On an antenna positioner's face plate, 176 wide and 170 high, an 8 mm thick slider moves up and down to bring the antenna onto the axis, and one of these parts along each side must guide it when loose and lock it when tightened, 40 a year. From the plate's middle, the slider's edge lies at 74 mm, the plate's own edge at 88 mm, and three M4 threads at 80 mm across and −60, 0 and 60 mm along. Antenna, slider and a careless push load the pair with about 170 N along the track, in any position of the head, and the parts stand close to the antenna's flange, so they should stay low.

If a strip sat flat on the plate, its screws would squeeze the plate and not the slider. This one touches only at two places: a heel 3 mm wide at the outer edge and a lip over the slider. Between them the underside is relieved by 0.5 mm.

The screws stand at 10 mm of the 18 mm width, which puts about 45% of their force on the slider. Three M4 at 2 kN each give 2.7 kN a strip. At a friction of 0.15 on one face, the pair holds 810 N against 170.

The lip overlaps the slider by 4 mm and leaves 0.2 mm at its edge for guiding. It is 3 mm thick, stressed to about 23 MPa, so the strip stands only 3 mm above the slider. The screw heads are sunk 4.5 mm. It is milled from 6061-T6 bar, 170 mm long, and fits either side.

The part in CadQuery (millimetres):

```python
"""Clamp strip. It stands on its heel and on the slider's edge, so its screws squeeze the slider."""

import cadquery as cq

CLEARANCE = {2: 2.4, 3: 3.4, 4: 4.5, 5: 5.5, 6: 6.6, 8: 9, 10: 11}
COUNTERBORE = {4: 8, 5: 10, 6: 11, 8: 14}
FACE_H = 170
SLIDER_T = 8
STRIP_W, STRIP_T, STRIP_LIP, STRIP_HEEL, STRIP_RELIEF, STRIP_SINK = 18, 11, 4.2, 3, 0.5, 4.5
STRIP_HOLES = [(10, y) for y in (-60, 0, 60)]  # from the lip's edge

result = (
    cq.Workplane("XZ")
    .moveTo(0, STRIP_T)
    .lineTo(0, SLIDER_T)
    .lineTo(STRIP_LIP, SLIDER_T)
    .lineTo(STRIP_LIP, STRIP_RELIEF)
    .lineTo(STRIP_W - STRIP_HEEL, STRIP_RELIEF)
    .lineTo(STRIP_W - STRIP_HEEL, 0)
    .lineTo(STRIP_W, 0)
    .lineTo(STRIP_W, STRIP_T)
    .close()
    .extrude(FACE_H / 2, both=True)
    .copyWorkplane(cq.Workplane("XY", origin=(0, 0, STRIP_T)))
    .pushPoints(STRIP_HOLES)
    .cboreHole(CLEARANCE[4], COUNTERBORE[4], STRIP_SINK)
)
```
